In a palm-sized drone, a servo horn moves a steering flap through a link. Both turn about upright axes and lie at different heights. All heights are from the drone's underside.

What the link has to do:
- Join a hole in the flap to a hole in the horn, 31.5 mm apart. Both holes are 0.65 mm.
- Suit a flap at 1.6 to 2.2 mm and a horn arm at 2.8 to 3.6 mm.
- Stay below a deck at 4.9 mm and above a floor at 1.1 mm.
- Push and pull with up to 2.6 N, which is the servo at stall.
- Never come out in flight, yet go together by hand without small loose parts.

800 a year are needed.

One bent wire can be rod, pins and retainer at once. I use 0.6 mm stainless steel, which turns freely in the 0.65 mm holes.

The wire runs straight at 4.25 mm height, with a leg turned down at each end: 2.95 mm long for the flap and 1.65 mm for the horn. The legs end 0.3 mm below the flap and 0.2 mm below the horn arm. Only 0.35 mm is free between wire and deck, while a leg must rise 0.9 mm or more to leave its hole. So the deck keeps the link in, and no clip is needed.

The legs put the force up to 2.35 mm off the wire. At stall that bends it with 2.6 × 2.35 / 0.021 = 290 MPa, so it has to be hard-drawn wire.

The bends have a 0.7 mm radius, and both leg ends are chamfered 0.15 mm to find their holes.

CAD program (CadQuery, mm):

```python
"""Flap link. Both legs are pointed. The deck above leaves too little room for either to lift out.
The origin is on the wire's axis over the flap's hole, 4.25 above the drone's underside"""

import cadquery as cq

LINK_L = 31.5
LINK_D = 0.6
LINK_BEND = 0.7
LINK_POINT = 0.15
FLAP_LEG, HORN_LEG = 2.95, 1.65

path = (
    cq.Workplane("XZ")
    .moveTo(0, -FLAP_LEG)
    .lineTo(0, -LINK_BEND)
    .tangentArcPoint((LINK_BEND, 0), relative=False)
    .lineTo(LINK_L - LINK_BEND, 0)
    .tangentArcPoint((LINK_L, -LINK_BEND), relative=False)
    .lineTo(LINK_L, -HORN_LEG)
)

link = (
    cq.Workplane("XY", origin=(0, 0, -FLAP_LEG))
    .circle(LINK_D / 2)
    .sweep(path)
    .faces("|Z")
    .edges()
    .chamfer(LINK_POINT)
)

result = link
```
